Each of a helicopter's two fuel tanks rests on one of these, between side frames 228 mm apart. Seen from the tray's centre, two cross bars, 12 mm wide, lie underneath at 88 mm ahead and astern, each with M5 threads 94 mm to either side. The tank is 212 mm wide and stands on a rubber pad. Its outlets, up to 18 mm across, point down 66 mm astern and 58 mm to each side; one of the tanks uses only one of them. Straps of 20 mm pass under the tray at 40 mm ahead and astern. The full front tank weighs about 10 kg and lands at up to 2.5 g, or 245 N. Spilt fuel and damp reach the tray, and 120 are needed a year.

A flat sheet on two bars is enough. With 245 N spread over a span of 176 mm, a tray 212 mm wide and 2 mm thick sees 245 x 176 / 8 / 141 = 38 MPa. Aluminium 5052 bears that easily and does not mind fuel or damp. It is cut by laser, tumbled to take off the sharp edges that would wear the straps, and anodised.

The tray is 200 mm long, just past the bars, so the tank may overhang it and no metal is wasted. Its width equals the tank's, which lets the straps run straight down the tank's sides, and leaves 8 mm to each frame.

Four 5.5 mm holes match the bars' threads. Two 22 mm holes clear the outlets by 2 mm all round. Both are cut in every tray, so the same piece serves either tank. They lie close to the rear bar, where the sheet bends least.

CAD program (CadQuery, mm):

```python
"""Tank tray."""

import cadquery as cq

CLEAR = {3: 3.4, 4: 4.5, 5: 5.5, 6: 6.6, 8: 9, 12: 13}

TRAY_T = 2
TRAY_HALF = 106
BAR_SCREW_Y = 94
half = 100  # half length

OUTLET_X = -66
OUTLET_Y = 58
t = TRAY_T

result = (
    cq.Workplane("XY")
    .rect(2 * half, 2 * TRAY_HALF)
    .extrude(t)
    .edges("|Z")
    .fillet(4)
    .cut(
        cq.Workplane("XY")
        .rarray(2 * (half - 12), 2 * BAR_SCREW_Y, 2, 2)
        .circle(CLEAR[5] / 2)
        .extrude(t)
    )
    .cut(
        cq.Workplane("XY")
        .pushPoints([(OUTLET_X, -OUTLET_Y), (OUTLET_X, OUTLET_Y)])
        .circle(22 / 2)
        .extrude(t)
    )
)
```
